Insulating cover over the live wiring board of a servo motor, 600 V link, close to an earthed iron casing. Datum: the board's rear face, z rearward.

- Board: ring 100.6 outside, 76 bore, 1.6 thick. Twelve pins at radius 48.4 stand 1.4 proud.
- Plug header on the board at 90°: 17 wide, radius 36 to 48, 13 tall, so it stands out through the cover. Its plug slides in radially over the cover's rim and comes down to z 3.3.
- Coil carrier in front: ending at z -4.1, where it is 100.65 across, and widening forward by 1° a side.
- Iron casing: bore 104 up to z 3.4, then narrowing.
- A sensor coupler, 4.2 x 5 x 10, must be held from z 16.9 on, at 240°, its outer side at radius 36.7. Its rear part stands in a 9 mm hole at radius 35, which runs through the casing's end wall from z 21.4 to 26.9.
- The whole is later soaked in resin and baked, and runs hot beside the winding.
- 2,000 a year.

Heat, resin baking and voltage point to PPS-GF40, injection moulded so that lid, skirts and coupler support are one piece.

- The lid's rear face lies at z 3.1 and is 1.25 mm thick. That leaves 0.45 mm over the pins and 0.2 mm under the plug.
- The outer skirt runs 10 mm forward and laps the coil carrier, so there is no straight path from a pin to the iron. A shorter inner skirt covers the board's bore.
- A narrow ledge inside rests on the board and sets the height.
- The window for the header has 0.15 mm of play a side, so the header clocks the guard.
- A finger, 4.5 x 1.8 and 22 long, reaches 3.7 mm into the casing's hole and backs the coupler, which is glued to it, over most of its length.
- The rim is 103.4 across, only 0.3 mm from the casing. A flat opposite the window takes the gate and gives its stub 0.6 mm.

The part in CadQuery (millimetres):

```python
"""Board guard. Covers the wiring board and its pins. The header clocks it, and its finger carries the sensor's coupler into the hole in the iron casing.

Z = 0 is the lid's rear face, 3.1 behind the board's rear face; Z points rearward.
"""

import math
import cadquery as cq

SLOTS, SHEET, SHEETS, STACK_AT = 12, 0.5, 100, 76
STACK_L = SHEET * SHEETS
STACK_END = STACK_AT + STACK_L
SLOT_ANGLE = 360 / SLOTS
TEETH = [90 + SLOT_ANGLE * (k + 0.5) for k in range(SLOTS)]
RING_BOARD_AT, RING_BOARD_R, RING_BOARD_BORE_R, BOARD_T = STACK_END + 12.5, 50.3, 38, 1.6
SLOT_MIDDLES = [a + SLOT_ANGLE / 2 for a in TEETH]
SENSOR_SLOT = 4
SENSOR_ANGLE = SLOT_MIDDLES[SENSOR_SLOT]
GUARD_AT, GUARD_WALL, GUARD_PLAY, GUARD_SKIRT, GUARD_INNER_SKIRT = RING_BOARD_AT + 4.7, 1.25, 0.15, 10, 5.5
GATE_FLAT, GATE_FLAT_DRAFT = 0.3, 0.6  # on the guard's rim, between two pins: the gate's vestige has 0.6 of room in the iron casing
FINGER_W, FINGER_T, FINGER_L, FINGER_AT, FINGER_DRAFT = 4.5, 1.8, 22, 36.7, 0.6
HEADER = (17, 12, 13)
HEADER_AT = 36


def drafted_cutter(width, height, top, draft):
    """A block from Z = 0 down to the skirt's end, widening as it goes; its +Y side starts at top."""
    spread = 2 * GUARD_SKIRT * math.tan(math.radians(draft))
    return (
        cq.Workplane("XY", origin=(0, top - height / 2, 0))
        .rect(width, height)
        .workplane(offset=-GUARD_SKIRT)
        .rect(width + spread, height + spread)
        .loft(ruled=True)
    )


outer, inner, seat, lean = RING_BOARD_R + GUARD_PLAY, RING_BOARD_BORE_R - GUARD_PLAY, RING_BOARD_AT + BOARD_T - GUARD_AT, 0.1
guard = (
    cq.Workplane("XZ")
    .polyline([(outer + GUARD_WALL, 0), (outer + GUARD_WALL - lean, -GUARD_SKIRT), (outer + lean, -GUARD_SKIRT), (outer, -GUARD_WALL),
               (inner + 0.9, -GUARD_WALL), (inner + 0.8, seat), (inner, seat), (inner - lean, -GUARD_INNER_SKIRT),
               (inner - GUARD_WALL + lean, -GUARD_INNER_SKIRT), (inner - GUARD_WALL, 0)])
    .close()
    .revolve(360, (0, 0, 0), (0, 1, 0))
)
guard = guard.faces("<Z").edges(cq.selectors.RadiusNthSelector(0)).chamfer(0.3)
guard = guard.edges("%CIRCLE").filter(lambda e: abs(e.Center().z + GUARD_WALL) < 0.01).fillet(0.4)

header = drafted_cutter(HEADER[0] + 2 * GUARD_PLAY, 2 * HEADER[1], HEADER_AT + HEADER[1] + GUARD_PLAY, 1)
gate = drafted_cutter(outer, GUARD_WALL, GATE_FLAT - outer - GUARD_WALL, GATE_FLAT_DRAFT)  # flat for the gate
finger = (
    cq.Workplane("XY")
    .transformed(rotate=(0, 0, SENSOR_ANGLE))
    .center(FINGER_AT + FINGER_T / 2, 0)
    .rect(FINGER_T, FINGER_W)
    .extrude(FINGER_L, taper=FINGER_DRAFT)
)

result = guard.cut(header).cut(gate).union(finger)
```
